Two screws hold a toy's battery holder to a thin wooden deck, and the deck alone is too thin for them. Two equal pieces per car, one below the other, are to give the screws more to bite in and hide their points.

Lengths run from the middle of the holder, forward positive:
- tapping screws 2.3 mm across and 8 mm long, at −8 and +16 on the centre line, passing 0.8 mm of holder floor and 2.5 mm of deck first;
- an 8 mm hole in the deck for leads, centred at −24.4, to be left open;
- side plates at 10 mm either side of the centre line;
- motor case 12 mm under the deck.

Demand is 40,000 pieces a year.

After the holder floor and the deck, 8 − 0.8 − 2.5 = 4.7 mm of screw is left. Two pads of 3 mm plywood make 6 mm, so in sheet of full thickness the points stay 1.3 mm inside the wood, away from fingers and leads. They are laser cut, and glued to the deck and to each other. About 6 mm remains to the motor.

Pads of 2.5 mm plywood, like the deck's, wouldn't hide the points in thin sheet. Where the plywood runs 0.2 mm under, deck and pads would make 3 × 2.3 = 6.9 mm, but 7.2 mm of screw lies below the holder floor, so the points would stand out 0.3 mm. With pads of 3 mm, sheet just as thin makes 2.3 + 2 × 2.8 = 7.9 mm and covers the points by 0.7 mm.

One pad spans both screws, which lines up its holes at once and gives more glue area than two separate discs. It is a round-ended strip 38 × 14 mm, about 490 mm². At that width it stays 3 mm clear of each side plate, and its rear end stops more than 5 mm short of the hole for the leads.

The 1.8 mm pilots leave the 2.3 mm screws a quarter of a millimetre of bite all round.

The part in CadQuery (millimetres):

```python
"""Deck pad."""

import cadquery as cq

PAD_T = 3  # two of them hide the screws' points even in thin sheet
SCREW_PILOT = 1.8
PAD_W = 14
FLOOR_HOLES = [-16, -8, 8, 16]
HOLDER_SCREWS = [FLOOR_HOLES[1], FLOOR_HOLES[3]]

places = [(x, 0) for x in HOLDER_SCREWS]
pad = (
    cq.Workplane("XY")
    .moveTo(sum(HOLDER_SCREWS) / 2, 0)
    .slot2D(HOLDER_SCREWS[1] - HOLDER_SCREWS[0] + PAD_W, PAD_W)
    .extrude(PAD_T)
    .faces(">Z")
    .workplane(origin=(0, 0, 0))
    .pushPoints(places)
    .hole(SCREW_PILOT)
)

result = pad
```
